- Flat base for the guides, board holder and feeders of a pick-and-place machine.
- Datum: cabinet centre x = 0, near side y = 0. The cabinet is 800 x 740 mm outside, in 1.5 mm sheet.
- It rests on rails on one plane: two across at x = ±378.5, two lengthwise at y = 110 and 544. M5 screws at y = 70, 370 and 670 in the rails across, and at x = -250, 0 and 250 in the lengthwise ones; tops must be flush.
- Four guide piers: 6 mm dowels at x = ±294, M6 screws from below at x = ±258 and ±330, all at y = 22.5 and 631.5.
- Board fence: 6 mm dowels at x = -100 and 160, M5 threads at x = -120 and 180, all at y = 490.9. The movable rail opposite: M4 threads at x = -120 and 180, every 20 mm from y = 177.9 to 377.9.
- Four feeder plates: 4 mm dowels at y = 111 and 564, M3 threads at y = 71 and 604, all at x = -130, -10, 39 and 159.
- Feeders: M6 threads at x = -106, -34, 63 and 135, and 6.6 mm holes for their pins at x = -125, -15, 44 and 154, all at y = 151 and 524.
- Other fittings: M6 threads at x = 189.4 and 273.4, y = 610 (motor bracket); M5 at x = 222 and 298, y = 545 (nozzle changer); M4 at x = -229 and -179, y = 224.5 and 444.5 (parts tray), at x = ±217, y = 612 and 716 (far liner), and at x = -116, -80, 169 and 205, y = 49 (fans); a 6.6 mm hole at (265, 505) (test post).
- Belts 10 mm wide rise at y = 51.5 and 602.5, with strands near x = 317 and 348.
- Cable bushes for 26 mm holes at (-262, 700) and (240, 475).
- A hand may lean on it with 100 N. Mass limit 50 kg.
- 300 a year, indoors.

Both guides and the board take their height from this plate, so flatness comes first. It is laser-cut from 10 mm S235, screwed down flat by its own fixing holes and faced to 9 mm. It is then drilled, tapped and reamed in a jig and blackened.

At 796 x 736 x 9 mm it weighs 41 kg. The lengthwise rails are 434 mm apart. A strip as wide as that span, under 100 N, bends 100 × 434³ / (48 × 210,000 × 26,400) = 0.03 mm.

The outline stays 2 mm inside the cabinet, which leaves 0.5 mm to the side sheets. Each belt has one slot of 48 x 15 mm for both strands, with 2.5 mm beside the belt. The rail screws are countersunk. Dowel holes are reamed 0.02 mm under size, so the pins stay in the table when a fitting is lifted off.

With only the belt slots and the cable holes, the plate could neither be screwed to its rails nor hold a fitting. So the program also cuts the brief's 99 screw and dowel holes: the twelve rail holes at 5.5 mm, countersunk to 11.2 mm; the six holes for 6 mm dowels at 5.98 mm and the eight for 4 mm dowels at 3.98 mm, each with a 0.3 mm lead-in; the eight pier screw holes at 6.6 mm; the nine other 6.6 mm holes; and 56 threads, right through the plate. The threads are drawn at their outside diameter; M3, M4, M5 and M6 are drilled 2.5, 3.3, 4.2 and 5 mm.

The part in CadQuery (millimetres):

```python
"""Table."""

import cadquery as cq

LENGTH = 800
DEPTH = 740
MIDDLE = DEPTH / 2
TABLE_T = 9
TABLE_INSET = 2
CABLE_HOLE, TABLE_CABLE_HOLES = 26, ((-262, 700), (240, 475))
GANTRY_Y = 327
Y_BELT_Y = 51.5
BELT_SLOT_X, BELT_SLOT_L, BELT_SLOT_W = 331, 48, 15

BORES = (  # diameter, countersink or lead-in, xs, ys; threads are drawn at their outside diameter
    (5.5, 11.2, (-378.5, 378.5), (70, 370, 670)),  # rails across
    (5.5, 11.2, (-250, 0, 250), (110, 544)),  # lengthwise rails
    (5.98, 6.6, (-294, 294), (22.5, 631.5)),  # guide piers: dowels
    (6.6, 0, (-330, -258, 258, 330), (22.5, 631.5)),  # guide piers: screws from below
    (5.98, 6.6, (-100, 160), (490.9,)),  # board fence: dowels
    (5, 0, (-120, 180), (490.9,)),  # board fence: screws
    (4, 0, (-120, 180), [177.9 + 20 * k for k in range(11)]),  # movable rail
    (3.98, 4.6, (-130, -10, 39, 159), (111, 564)),  # feeder plates: dowels
    (3, 0, (-130, -10, 39, 159), (71, 604)),  # feeder plates: screws
    (6, 0, (-106, -34, 63, 135), (151, 524)),  # feeders: screws
    (6.6, 0, (-125, -15, 44, 154), (151, 524)),  # feeders: pins
    (6, 0, (189.4, 273.4), (610,)),  # motor bracket
    (5, 0, (222, 298), (545,)),  # nozzle changer
    (4, 0, (-229, -179), (224.5, 444.5)),  # parts tray
    (4, 0, (-217, 217), (612, 716)),  # far liner
    (4, 0, (-116, -80, 169, 205), (49,)),  # fans
    (6.6, 0, (265,), (505,)),  # test post
)

belt_slots = (  # the Y belts come up here
    cq.Workplane("XY")
    .pushPoints([(BELT_SLOT_X, Y_BELT_Y), (BELT_SLOT_X, 2 * GANTRY_Y - Y_BELT_Y)])
    .rect(BELT_SLOT_L, BELT_SLOT_W)
    .extrude(TABLE_T)
    .edges("|Z")
    .fillet(3)
)

table = (
    cq.Workplane("XY")
    .center(0, MIDDLE)
    .rect(LENGTH - 2 * TABLE_INSET, DEPTH - 2 * TABLE_INSET)
    .extrude(TABLE_T)
    .edges("|Z")
    .fillet(3)
    .cut(belt_slots)
    .faces(">Z")
    .workplane(origin=(0, 0, 0))
    .pushPoints(TABLE_CABLE_HOLES)
    .hole(CABLE_HOLE)
)

# All the drilled, tapped and reamed holes
for d, head, xs, ys in BORES:
    spots = table.faces(">Z").workplane(origin=(0, 0, 0)).pushPoints([(x, y) for x in xs for y in ys])
    table = spots.cskHole(d, head, 90) if head else spots.hole(d)

result = table
```
